A black washing robot needs a bright orange panel on the right of its roof, so that crews see it from afar.
- Datum: the robot's middle; x right, y rear, z above the glass.
- The roof is level at z = 210 out to x = 88, then falls to 184 at x = 136. Forward it falls from y = -30 to 195 at y = -208, then to 179 at y = -231. Rearward it falls from y = 190 to 198 at y = 243. Its edges have 6 mm radii.
- Keep clear of the battery lid (x up to 85 from y = -180 to -84, narrowing to 60 at its front end, y = -204, and to 40 at its rear end, y = -36), a 38 mm collar at (0, 40), shell screws at x = 148, and a stop button on the tail at x = 85, y = 248.
- No new holes in the shell.
- Full sun, hose water, -10 to 50 °C.
- 300 a year.

The panel has to lie on a faceted roof without gaps, so I vacuum-form it to the shell's own surface, set off by 0.15 mm for a film of adhesive sealant. Bonding keeps the roof free of holes. At 300 a year a forming tool and a router fixture are all the tooling it can carry. ASA is coloured right through and holds its colour in the sun, where paint on a flexing shell would chip.

The outline runs from y = -229 to 237, so the orange wraps over both the nose and the tail slopes and shows from either end. Its inner edge passes the lid with 4 mm to spare. The outer edge stops at x = 132, short of the steep flank, which keeps the panel shallow and easy to draw. The wall is 2.5 mm after forming, and the outline's corners have 5 mm radii for the router.

CAD program (CadQuery, mm):

```python
"""Right trim. x and y are as in the brief, but z = 0 is the shell's eave, 158 mm above the glass."""

import cadquery as cq

SIDES = (1, -1)  # right, left
X, Y, Z = cq.Vector(1, 0, 0), cq.Vector(0, 1, 0), cq.Vector(0, 0, 1)
EAVE = 158
ROOF = 210
TRIM_WALL = 2.5
EDGE_R = 6
BOND = 0.15  # film of adhesive sealant under the trim
SHELL_SIDE = [(88, ROOF), (136, 184), (142, EAVE)]
SHELL_NOSE = [(30, ROOF), (208, 195), (231, 179), (233, EAVE)]
CHIN_FRONT, CHIN_SIDE = [(222, 175), (245, 171), (247, EAVE)], [(108, 175), (114, EAVE)]  # the nose steps down to a ledge along the trims' front edge
SHELL_TAIL = [(190, ROOF), (243, 198), (253, EAVE)]
TRIM = [(54, -226), (106, -229), (131, -200), (132, -10), (118, 70), (131, 126), (130, 216), (110, 237), (84, 234), (54, 198), (58, 110), (46, 60),
        (46, -34), (89, -80), (89, -184), (64, -209), (54, -211)]  # the right orange panel, seen from above


def slope(a, b, way):
    """The plane through two points (distance along way, z) of a section; it faces out and up."""
    return cq.Plane(way * a[0] + Z * a[1], normal=way * (a[1] - b[1]) + Z * (b[0] - a[0]))


def flanks(section, *ways):
    return [slope(a, b, way) for way in ways for a, b in zip(section, section[1:])]


def corner_facets(a, b, c):
    """The plane through three points, repeated on both sides."""
    planes = []
    for i in SIDES:
        p, q, r = (cq.Vector(i * x, y, z) for x, y, z in (a, b, c))
        normal = (q - p).cross(r - p)
        planes.append(cq.Plane(p, normal=normal if normal.x * i > 0 else normal * -1))
    return planes


SHELL_FACETS = [cq.Plane((0, 0, ROOF)), *flanks(SHELL_SIDE, X, X * -1), *flanks(SHELL_NOSE, Y * -1), *flanks(SHELL_TAIL, Y),
                *corner_facets((110, -247, EAVE), (142, -221, EAVE), (128, -216, 186)), *corner_facets((120, 253, EAVE), (142, 228, EAVE), (130, 230, 186))]
CHIN_FACETS = [*flanks(CHIN_FRONT, Y * -1), *flanks(CHIN_SIDE, X, X * -1), cq.Plane((0, -SHELL_NOSE[1][0], 0), normal=Y)]


def faceted(facets, inset=0.0, radius=EDGE_R):
    """The solid under these facets with its edges rounded; inset: a face that lies so far inside it."""
    body = cq.Workplane().box(1400, 700, 500)
    for plane in facets:
        above = cq.Workplane(plane).workplane(offset=-radius).box(4000, 4000, 4000, centered=(True, True, False))
        body = body.cut(above)
    body = body.solids()
    return body.shell(radius - inset).union(body)


def shell_form(inset):
    form = faceted(SHELL_FACETS, inset).union(faceted(CHIN_FACETS, inset))
    return form.translate((0, 0, -EAVE))


trim_sketch = cq.Sketch().polygon(TRIM + TRIM[:1]).vertices().fillet(5).reset()

trim = (
    shell_form(-BOND - TRIM_WALL)
    .cut(shell_form(-BOND))
    .intersect(cq.Workplane().placeSketch(trim_sketch).extrude(ROOF))
)

result = trim
```
